The live electrode of a benchtop plasma cleaner spreads a 13.56 MHz glow over samples covering 90 x 180 mm below it, and takes up about 100 W in oxygen plasma. From the chamber's axis and rear wall, it hangs on six ceramic spacers, 20 mm across, whose lower faces lie 34.5 mm up, at 26 mm to either side and 53.5, 120.5 and 187.5 mm forward, each with an M3 screw that can shift 0.5 mm. Current arrives at a collar with an M5 thread, 2.5 mm off the wall and 18 mm below the axis, behind an earthed block 18 mm thick with a notch and channel 25 mm wide and 7.28 mm deep; 2.5 mm must remain to all earthed metal, and 200 electrodes are made a year.

One piece of sheet forms both the electrode and its connection, so no joint carries current between them. It is 2.28 mm 5052-H32, cut by laser; this alloy takes the fold with an inside radius of one thickness.

The plate measures 100 x 200 mm, 10 mm wider and 20 mm longer than the samples' area. A 20 mm wide tail runs back through the notch and down the channel, with 2.5 mm left on each side.

Warmed by 90 K, the plate grows by 200 × 90 × 0.000024 = 0.43 mm. The screws can shift with it, and the tail's 51 mm leg can bend. The tail's 6.5 mm hole leaves the M5 screw room for adjustment.

Six countersinks keep the M3 heads flush with the face toward the glow. They are 1.66 mm deep and would cut right through 1.52 mm sheet.

The part in FreeCAD (millimetres):

```python
"""Electrode. The face toward the samples is z = 0, 32.22 above the chamber's axis; y runs rearward, and the rear wall is y = 255."""

import math

import FreeCAD as App
import Part
from FreeCAD import Vector


def either_side(half, at=(0, 0)):
    return [(at[0] - half, at[1]), (at[0] + half, at[1])]


CLEAR = {3: 3.4, 4: 4.5, 5: 5.5, 6: 6.6, 8: 8.5}  # clearance holes
SINK = 2.24  # countersunk head, in screw diameters
LENGTH = 270
SEAL_Y = -15  # the face on which the door shuts
END_Y = SEAL_Y + LENGTH
DARK_SPACE = 2.5  # between live and earthed metal, too narrow for a glow
HEEL_T = 18
HEEL_TOP = 37
HEEL_Y = END_Y - HEEL_T
ELECTRODE_W, ELECTRODE_L, ELECTRODE_T, ELECTRODE_R = 100, 200, 2.28, 6
ELECTRODE_Y, ELECTRODE_Z = HEEL_Y - DARK_SPACE - ELECTRODE_L / 2, HEEL_TOP - DARK_SPACE - ELECTRODE_T
TAIL_W, TAIL_HOLE = 20, 6.5  # the electrode's tail runs down behind the heel and yields to the feedthrough
SPACERS = [p for y in (-67, 0, 67) for p in either_side(26, (0, ELECTRODE_Y + y))]
FEED_Z = -18

t, back, eye = ELECTRODE_T, END_Y - DARK_SPACE, FEED_Z - ELECTRODE_Z

plate = Part.makeBox(ELECTRODE_W, ELECTRODE_L, t, Vector(-ELECTRODE_W / 2, ELECTRODE_Y - ELECTRODE_L / 2, 0))
corners = [e for e in plate.Edges if e.BoundBox.ZLength > t / 2]
plate = plate.makeFillet(ELECTRODE_R, corners)

# The tail's section, with a bend of radius t inside and 2 * t outside
x = -TAIL_W / 2
edge = ELECTRODE_Y + ELECTRODE_L / 2
bend_y, bend_z = back - 2 * t, -t
c = math.sqrt(0.5)
p1 = Vector(x, edge, 0)
p2 = Vector(x, bend_y, 0)
p3 = Vector(x, back - t, bend_z)
p4 = Vector(x, back - t, eye)
p5 = Vector(x, back, eye)
p6 = Vector(x, back, bend_z)
p7 = Vector(x, bend_y, t)
p8 = Vector(x, edge, t)
inside = Vector(x, bend_y + t * c, bend_z + t * c)
outside = Vector(x, bend_y + 2 * t * c, bend_z + 2 * t * c)
section = Part.Wire([
    Part.LineSegment(p1, p2).toShape(),
    Part.Arc(p2, inside, p3).toShape(),
    Part.LineSegment(p3, p4).toShape(),
    Part.LineSegment(p4, p5).toShape(),
    Part.LineSegment(p5, p6).toShape(),
    Part.Arc(p6, outside, p7).toShape(),
    Part.LineSegment(p7, p8).toShape(),
    Part.LineSegment(p8, p1).toShape(),
])
tail = Part.Face(section).extrude(Vector(TAIL_W, 0, 0))

# The tail's round end
left, right = Vector(-TAIL_W / 2, back, eye), Vector(TAIL_W / 2, back, eye)
half_round = Part.Wire([
    Part.Arc(left, Vector(0, back, eye - TAIL_W / 2), right).toShape(),
    Part.LineSegment(right, left).toShape(),
])
tail_end = Part.Face(half_round).extrude(Vector(0, -t, 0))

electrode = plate.multiFuse([tail, tail_end]).removeSplitter()

electrode = electrode.cut(Part.makeCylinder(TAIL_HOLE / 2, t + 2, Vector(0, back + 1, eye), Vector(0, -1, 0)))

# Countersunk from z = 0
hole_r, sink_r = CLEAR[3] / 2, SINK * 3 / 2
for x, y in SPACERS:
    electrode = electrode.cut(Part.makeCylinder(hole_r, t + 2, Vector(x, y, -1)))
    electrode = electrode.cut(Part.makeCone(sink_r, hole_r, sink_r - hole_r, Vector(x, y, 0)))

result = electrode
Part.show(result)
```
